The rear of a switchgear section is closed by two covers, one above the other. Electricians take them off to reach the cables, and cooling air enters through them.

- One section is 558.8 mm wide and 2330 mm high. Its neighbours carry the same covers, so each must stay within its own section.
- M6 threads in the frame's rear flanges, for each cover: x = ±264.4 mm from the section's middle, z = ±450 mm from the middle of its half.
- Ventilation is by natural draught only; openings must meet IP20.
- One person should be able to lift a cover off.
- Upper and lower covers should be interchangeable.
- 1200 a year, indoors.

One cover that fits both places, either way up, is the aim, so everything on it is symmetrical. The sheet is 554 x 1163 mm, which leaves 2 mm between upper and lower covers and nearly 5 mm between sections.

Natural draught wants openings low and high. Each cover has a band of 16 upright slots near each end, centred 480 mm from its middle. The slots are 80 x 10 mm: narrow enough for IP20, and together about 0.025 m² a cover.

The cover is 2 mm DC01, laser cut flat and painted. Slots and holes come from the same cut, so the vents add no tooling. It weighs 554 × 1163 × 2 mm³ at 7.85 g/cm³, less the slots, or about 9.7 kg, which one person can handle.

Four 7 mm holes take M6 bolts, 12.6 mm in from the side edges. There are no flanges; the frame behind keeps the long edges straight.

The part in CadQuery (millimetres):

```python
"""Rear cover."""

import cadquery as cq

SECTION_W = 558.8
HALF_W = SECTION_W / 2
FRAME_H = 2330
MID_Z = FRAME_H / 2
COVER_T = 2
POST_HOLE = 15  # from a frame's outer face
POST_X = HALF_W - POST_HOLE
CLEAR_6 = 7
REAR_COVER_H = MID_Z - 2
REAR_SCREW_Z = 450  # about a cover's middle
DOOR_W = 554

REAR_SCREWS = [(s * POST_X, t * REAR_SCREW_Z) for s in (-1, 1) for t in (-1, 1)]

result = (  # with a band of vents at each end
    cq.Workplane("XZ")
    .rect(DOOR_W, REAR_COVER_H)
    .extrude(-COVER_T)
    .edges("|Y")
    .fillet(3)
    .pushPoints(REAR_SCREWS)
    .circle(CLEAR_6 / 2)
    .cutBlind(-COVER_T)
    .rarray(28, 960, 16, 2)
    .slot2D(80, 10, 90)
    .cutBlind(-COVER_T)
)
```
